A valve actuator stands on a plastic mounting plate. We need the piece inside it that spreads the pull of the valve's bolts and holds their nuts, since no spanner reaches them.

- Pocket: 60 x 52 mm at its open top, corners R 19, 13 mm deep, with 1° of draft. Its 3 mm floor lies on the valve flange, and has a 35.1 mm centre hole and a 0.75 mm fillet round its edge.
- Bolts come up through the floor on the diagonals: four M5 on a 36 or 42 mm circle, or four M6 on 50 mm. Nuts are 8 and 10 mm across flats.
- Nuts must end below the pocket's top.
- A 24 mm drive piece turns through the centre.
- Two M3 screws from below, at x ±24 mm, hold the piece in place.
- The joint must pass 30 N m by friction.
- Outdoors, with wash-down and salt. 20,000 a year.

On the 36 mm circle, 30 N m puts 30 / (4 x 0.018) = 417 N across each bolt. At a friction of 0.15 each must clamp with 2.8 kN. A stiff metal plate spreads that pull over the plastic floor.

The three bolt circles share the same diagonals, so four keyhole slots serve all of them. Along each slot runs a channel 2 mm deep, 8.2 mm wide for M5 nuts and 10.2 mm further out for M6. It stops the nuts turning.

These forms all draw in one direction, which suits pressed and sintered stainless steel; only the two M3 threads are cut afterwards. The plate is 8 mm thick, so an M6 nut ends about 2 mm below the pocket's top. Its outline stays 1 mm inside the pocket's top, to clear the draft and the floor's fillet, and the 26 mm bore clears the drive piece by 1 mm.

The model, in CadQuery:

```python
"""Nut plate."""

import math
import cadquery as cq

PITCH = {2: 0.4, 3: 0.5, 4: 0.7, 5: 0.8, 6: 1}  # ISO 261 coarse threads
POCKET_LENGTH, POCKET_WIDTH, POCKET_R = 60, 52, 19
NUT_PLATE_PLAY = 1
NUT_PLATE_T, NUT_PLATE_BORE, NUT_CHANNEL_DEPTH = 8, 26, 2
FLANGES = {"F03": (36, 5.5, 8), "F04": (42, 5.5, 8), "F05": (50, 6.6, 10)}  # ISO 5211: bolt circle, hole for M5 or M6, the nut's flats
FLANGE_ANGLE = 45  # ISO 5211 has all three patterns on the diagonals, so that they share four slots
NUT_PLATE_SCREWS = [(-24, 0), (24, 0)]


def tan(degrees):
    return math.tan(math.radians(degrees))


def flange_slots():
    """Four keyhole slots for the valve's bolts, on any of the three circles."""
    slots = cq.Workplane("XY")
    for circle, hole, _ in FLANGES.values():
        slots = slots.union(
            cq.Workplane("XY")
            .polarArray(circle / 2, FLANGE_ANGLE, 360, 4)
            .circle(hole / 2)
            .extrude(NUT_PLATE_T)
        )
    return (
        slots.edges("|Z")
        .filter(lambda e: abs(abs(e.Center().x) - abs(e.Center().y)) > 1)
        .fillet(1)
    )


def nut_channel(draft=5):
    """A channel along each slot keeps the bolt's nut from turning: M5 inside, M6 outside."""
    circle, _, large = FLANGES["F05"]
    spread = NUT_CHANNEL_DEPTH * tan(draft)  # the channel is wider at the top
    narrow, wide = FLANGES["F03"][2] / 2 + 0.1 + spread, large / 2 + 0.1 + spread
    step = circle / 2 - wide * tan(30)
    top = cq.Workplane("XY", origin=(0, 0, NUT_PLATE_T))
    outside = (
        top.polyline([
            (POCKET_LENGTH, wide),
            (step, wide),
            (step - wide * tan(30), 0),
            (step, -wide),
            (POCKET_LENGTH, -wide),
        ])
        .close()
        .extrude(-NUT_CHANNEL_DEPTH, taper=draft)
    )
    inside = (
        top.polyline([
            (POCKET_LENGTH, narrow),
            (NUT_PLATE_BORE / 3, narrow),
            (NUT_PLATE_BORE / 3, -narrow),
            (POCKET_LENGTH, -narrow),
        ])
        .close()
        .extrude(-NUT_CHANNEL_DEPTH, taper=draft)
    )
    return outside, inside


tapped = True

plate = (
    cq.Workplane("XY")
    .rect(POCKET_LENGTH - 2 * NUT_PLATE_PLAY, POCKET_WIDTH - 2 * NUT_PLATE_PLAY)
    .extrude(NUT_PLATE_T)
    .edges("|Z")
    .fillet(POCKET_R - NUT_PLATE_PLAY)
    .faces(">Z")
    .workplane()
    .hole(NUT_PLATE_BORE)
    .pushPoints(NUT_PLATE_SCREWS)
    .hole(3 if tapped else 3 - PITCH[3])
    .cut(flange_slots())
)

for channel in nut_channel():
    for i in range(4):
        plate = plate.cut(channel.rotate((0, 0, 0), (0, 0, 1), FLANGE_ANGLE + 90 * i))

result = plate
```
